Pads on both sides of a clutch disc grip the engine's flywheel and the pressure plate. Six sit on each side, one every 60°. Radii are from the clutch's axis, angles from the pad's centreline.

- Steel and iron counterfaces span radius 68 to 100.
- Six pads together are pressed with 7.3 to 8.4 kN and must hold at least 250 N m across the disc's two sides.
- Each pad is bonded to a thin steel back of its own outline. Four rivets through the back stand at radius 78 and 92, 10° either side, with heads 5.5 mm across and 0.5 mm high on the pad's side.
- At least 0.6 mm must wear away before a head touches the counterface.
- Dry, dusty, up to 8,500 rpm; surroundings reach 150 °C, the rubbing face far more.
- 36,000 a year.

Most of the counterface is worth using, since torque grows with radius. I run the pad from 70 to 100 mm, a mean radius of 86. At a friction coefficient of 0.28, two sides hold 2 x 0.28 x 7,300 x 0.086 = 350 N m.

A width of 36° leaves 24° between pads for air and dust. Six pads then offer about 8,700 mm² after the rivet wells, so the highest pressure is 0.96 MPa. That is too much for an organic lining; sintered bronze takes the pressure and the heat.

The thickness is 1.3 mm: 0.5 for the rivet head and 0.8 to wear. The four wells are 6.5 mm across, giving a head 0.5 mm all round, and they go right through to the back.

Powder pressing suits 36,000 a year. It wants a plain outline with one thickness, and the corners are rounded to 4 mm so that they fill and do not chip.

The part in CadQuery (millimetres):

```python
"""Pad."""

from math import cos, radians, sin
import cadquery as cq

DISC_R = 100
PAD_R0 = 70
PAD_ANGLE = 36
PAD_T = 1.3
PAD_CORNER = 4
PAD_RIVET_RADII = (78, 92)
PAD_RIVET_ANGLE = 10
PAD_WELL = 6.5


def polar(r, angle):
    return r * cos(radians(angle)), r * sin(radians(angle))


def sector(r0, r1, angle):
    """A part of a ring, centred on +x."""
    return (
        cq.Workplane("XY")
        .moveTo(*polar(r0, -angle / 2))
        .lineTo(*polar(r1, -angle / 2))
        .threePointArc((r1, 0), polar(r1, angle / 2))
        .lineTo(*polar(r0, angle / 2))
        .threePointArc((r0, 0), polar(r0, -angle / 2))
        .close()
    )


def pad_rivet_points():
    return [polar(r, side * PAD_RIVET_ANGLE) for r in PAD_RIVET_RADII for side in (-1, 1)]


wells = (
    cq.Workplane("XY")
    .pushPoints(pad_rivet_points())
    .circle(PAD_WELL / 2)
    .extrude(PAD_T)
)

pad = (
    sector(PAD_R0, DISC_R, PAD_ANGLE)
    .extrude(PAD_T)
    .edges("|Z")
    .fillet(PAD_CORNER)
    .cut(wells)
)

result = pad
```
